Design the sheet for a 65 mm stator stack. 130 sheets make a stack, and 3,000 stacks a year make 390,000 sheets.

The stack is held by an aluminium housing with a 120 mm bore, without keys, and must still grip at 150 °C. Inside it turns a ten-pole magnet rotor, 72.6 mm over its band, at up to 4,000 rpm; that is 333 Hz in the iron. Twelve coils, one to a tooth, each have 40 turns of 1.0 mm wire. They are laid by a needle that passes the slot mouth and needs a 3 mm lane. Slot insulation is 0.3 mm thick. The end insulators have four pegs, up to 2.3 mm thick, on a 112 mm circle at 45°, 135°, 225° and 315°. The sheets will be joined by seams along the outside. Cogging matters.

At 390,000 sheets a year a progressive die is the clear choice. The material is M400-50A, 0.5 mm thick, since thin sheet keeps eddy losses down at 333 Hz.

The outside is punched at 120.5 and ground to 120.2 in the stack, which gives 0.2 of shrink in the housing; warming to 150 °C takes back about 0.15. The bore of 74 leaves a 0.7 air gap.

Teeth are parallel and 10.5 wide, so flux density stays even along them. Slots run from radius 39 to 53.5, with 3 mm mouths for the needle. The yoke behind them is 6.6 deep after grinding, more than half a tooth's width, and it carries about half a tooth's flux.

Peg holes are only 2.5 across and lie behind teeth, as larger ones would narrow the yoke and make the rotor cog on them. Six notches of radius 1.5 keep the weld seams below the outside, which is ground after stacking. Punched at 120.2, the sheet would have no stock for that: grinding 0.05 off its diameter would use up the shrink that is left at 150 °C. So the die leaves 0.3 on the diameter to be ground off.

CAD program (CadQuery, mm):

```python
"""Stator lamination."""

from math import cos, radians, sin, tan
import cadquery as cq

STATOR_SEAT_D = 120
SHEET_T = 0.5
STATOR_BORE_D, SHRINK = 74, 0.2  # dropped into the housing at 200 C; at its loosest the fit still grips at 150 C
GRIND_STOCK = 0.3  # on the outside's diameter, ground off once the stack is welded
SLOTS, TOOTH_W, SLOT_TOP, SLOT_BOTTOM, SLOT_MOUTH_W, SLOT_CORNER_R = 12, 10.5, 39, 53.5, 3, 1
SLOT_PITCH = 360 / SLOTS
TOOTH_ANGLES = [SLOT_PITCH / 2 + k * SLOT_PITCH for k in range(SLOTS)]
PIN_CIRCLE, PIN_HOLE_D, PIN_ANGLES = 112, 2.5, (45, 135, 225, 315)  # larger holes narrow the yoke, and the rotor cogs on them
WELD_NOTCH_R, WELD_ANGLES = 1.5, TOOTH_ANGLES[::2]


def slope(angle):
    return tan(radians(angle))


def polar(radius, angle):
    return radius * cos(radians(angle)), radius * sin(radians(angle))


def on_circle(diameter, angles):
    return [polar(diameter / 2, angle) for angle in angles]


def slot_half_width(radius):
    return radius * slope(SLOT_PITCH / 2) - TOOTH_W / 2 / cos(radians(SLOT_PITCH / 2))


def slot_corners():
    """One slot on +X, between parallel teeth, with its mouth running on into the bore."""
    side = [
        (STATOR_BORE_D / 2 - 1, SLOT_MOUTH_W / 2),
        (SLOT_TOP, SLOT_MOUTH_W / 2),
        (SLOT_TOP, slot_half_width(SLOT_TOP)),
        (SLOT_BOTTOM, slot_half_width(SLOT_BOTTOM)),
    ]
    return [(x, -y) for x, y in side] + side[::-1]


slot = (
    cq.Workplane("XY")
    .polyline(slot_corners())
    .close()
    .extrude(SHEET_T)
    .edges("|Z")
    .filter(lambda e: abs(e.Center().y) > SLOT_MOUTH_W)
    .fillet(SLOT_CORNER_R)
    .edges("|Z")
    .filter(lambda e: e.Center().x > SLOT_TOP - 0.1 and abs(e.Center().y) < SLOT_MOUTH_W)
    .fillet(0.3)
)

sheet = (
    cq.Workplane("XY")
    .circle((STATOR_SEAT_D + SHRINK + GRIND_STOCK) / 2)
    .circle(STATOR_BORE_D / 2)
    .extrude(SHEET_T)
)
for k in range(SLOTS):
    sheet = sheet.cut(slot.rotate((0, 0, 0), (0, 0, 1), k * SLOT_PITCH))

result = (
    sheet
    .pushPoints(on_circle(PIN_CIRCLE, PIN_ANGLES))
    .circle(PIN_HOLE_D / 2)
    .cutBlind(SHEET_T)
    .pushPoints(on_circle(STATOR_SEAT_D, WELD_ANGLES))
    .circle(WELD_NOTCH_R)
    .cutBlind(SHEET_T)
)
```
